- Need: 600 a year, six on each drone.
- It closes the underside of a motor pod over a speed controller and its leads, against rain and rotor wash.
- Datum: x outward from the motor's axis, z up from the arm tube's axis.
- It meets the upper cover at z 0. That outline is a circle of radius 41 round the motor's axis with a neck towards the body; half-widths 36 at x -22, 32 at -35, 26 at -48, 21 at -61, 18 at -76, 17 at -92.
- The neck lies round the arm tube, 30 in diameter. The tube ends at x -34; the motor seat that is fixed in it goes on to x -29 and reaches down to z -14.8.
- The upper cover has bosses for 2.9 x 9.5 tapping screws at x -16 and 11, y ±26.5, starting at z 0.
- Leads hang down to z -5.5. Nothing limits the depth below.
- Water that gets in must get out.

At 600 a year a small mould pays, and glass-filled nylon (PA6-GF30) is stiff enough at a 1.8 wall.

The cover is a bowl 19 deep. Its side falls from radius 41 at the rim to 36 at the foot, which gives the mould ample draft, and the foot has a 5 mm outside radius. The neck thins down to fit round the arm tube with 0.2 to spare at the joint and underneath. Between the two, at its end at x -92, the draft leaves only 0.03, which is less than a moulding varies. Before the mould is made, the inside there must be opened to a radius of 15.2 all round; that leaves 1.6 of wall.

The four screws are only 9.5 long, so their heads can't sit on the outside. Each goes up a tapered well to a seat 2 below the joint, which leaves 7.5 of screw for the upper cover. A boss round each well ties the seat to the floor.

A drain of about 3 mm lies in the middle of the floor, the lowest place. All holes run along the opening direction, so the mould needs no slides.

CAD program (CadQuery, mm):

```python
"""Lower pod cover."""

import math
import cadquery as cq

SHELL_DRAFT = 3
POD_R, POD_FOOT_R, POD_BOTTOM, POD_WALL = 41, 36, -19, 1.8
POD_NECK = [(-92, 17, 17, 17, 2, 2), (-76, 18, 17, 17, 2, 2), (-61, 21, 17, 17, 2.1, 2.1), (-48, 26, 17, 17, 2.2, 2.2),
            (-35, 32, 17, 17, 2.3, 2.2), (-22, 36, 17, 16, 2.3, 2.2), (-8, 37, 16, 15, 2.3, 2.2)]
POD_SCREWS = [(x, y) for x in (-16, 11) for y in (-26.5, 26.5)]


def arch(x, half, height, fullness):
    """Half a section across X. Fullness 2 is an ellipse, 3 is full; the sides lean in by the draft."""
    k = 8 / 3 * (2 ** (-1 / fullness) - 0.5)
    lean = math.tan(math.radians(SHELL_DRAFT)) * abs(height) * k
    guide = cq.Edge.makeBezier([cq.Vector(x, half, 0), cq.Vector(x, half - lean, k * height),
                                cq.Vector(x, k * half, height), cq.Vector(x, 0, height)])
    side = [guide.positionAt(t / 3) for t in range(4)]
    points = side + [cq.Vector(p.x, -p.y, p.z) for p in side[-2::-1]]
    ways = [cq.Vector(0, -lean, way * k * height).normalized() * (guide.Length() / 3) for way in (1, -1)]
    return cq.Wire.assembleEdges([
        cq.Edge.makeSpline(points, tangents=ways, parameters=list(range(7)), scale=False),
        cq.Edge.makeLine(points[-1], points[0]),
    ])


def inset(rows, wall):
    """The rows of the surface that lies one wall further in."""
    out = []
    for k, (x, *sizes, full_up, full_down) in enumerate(rows):
        a, b = rows[max(k - 1, 0)], rows[min(k + 1, len(rows) - 1)]
        slopes = [(b[i] - a[i]) / (b[0] - a[0]) for i in (1, 2, 3)]
        shift = wall * math.sin(math.atan(sum(slopes) / 3)) if abs(sum(slopes)) > 0.3 else 0
        out.append((x + shift, *(size - wall * math.hypot(1, s) + shift * s for size, s in zip(sizes, slopes)), full_up, full_down))
    return [row for row in out if min(row[1:4]) > 1]


def half_loft(rows, wall=0):
    """What lies below the seam."""
    return cq.Solid.makeLoft([arch(x, half, -down, full_down)
                              for x, half, up, down, full_up, full_down in inset(rows, wall)])


def pod_body(wall=0):
    """Half of the pod: a bowl round the motor's axis and a neck that flares from the arm tube."""
    edge = 5
    bowl = (
        cq.Workplane("XZ")
        .polyline([(0, 0), (POD_R - wall, 0), (POD_FOOT_R - wall, POD_BOTTOM + wall), (0, POD_BOTTOM + wall)])
        .close()
        .revolve(360, (0, 0, 0), (0, 1, 0))
        .faces("<Z").edges().fillet(edge - wall)
    )
    return bowl.union(cq.Workplane(obj=half_loft(POD_NECK, wall)))


def cones(points, bottom_r, top_r, bottom, top):
    """Upright cones at the points, from one height to another."""
    return cq.Workplane(obj=cq.Compound.makeCompound(
        [cq.Solid.makeCone(bottom_r, top_r, top - bottom, cq.Vector(x, y, bottom)) for x, y in points]))


bosses = pod_body(POD_WALL / 2).intersect(cones(POD_SCREWS, 4.6, 4.2, POD_BOTTOM, 0))

# Screw wells and a drain
drain_top = POD_BOTTOM + POD_WALL + 0.01

result = (
    pod_body()
    .cut(pod_body(POD_WALL))
    .union(bosses)
    .cut(cones(POD_SCREWS, 3.2, 2.9, POD_BOTTOM - 3, -2))
    .cut(cones(POD_SCREWS, 1.7, 1.6, -2, 0))
    .cut(cones([(0, 0)], 1.7, 1.5, drain_top - 3, drain_top))
)
```
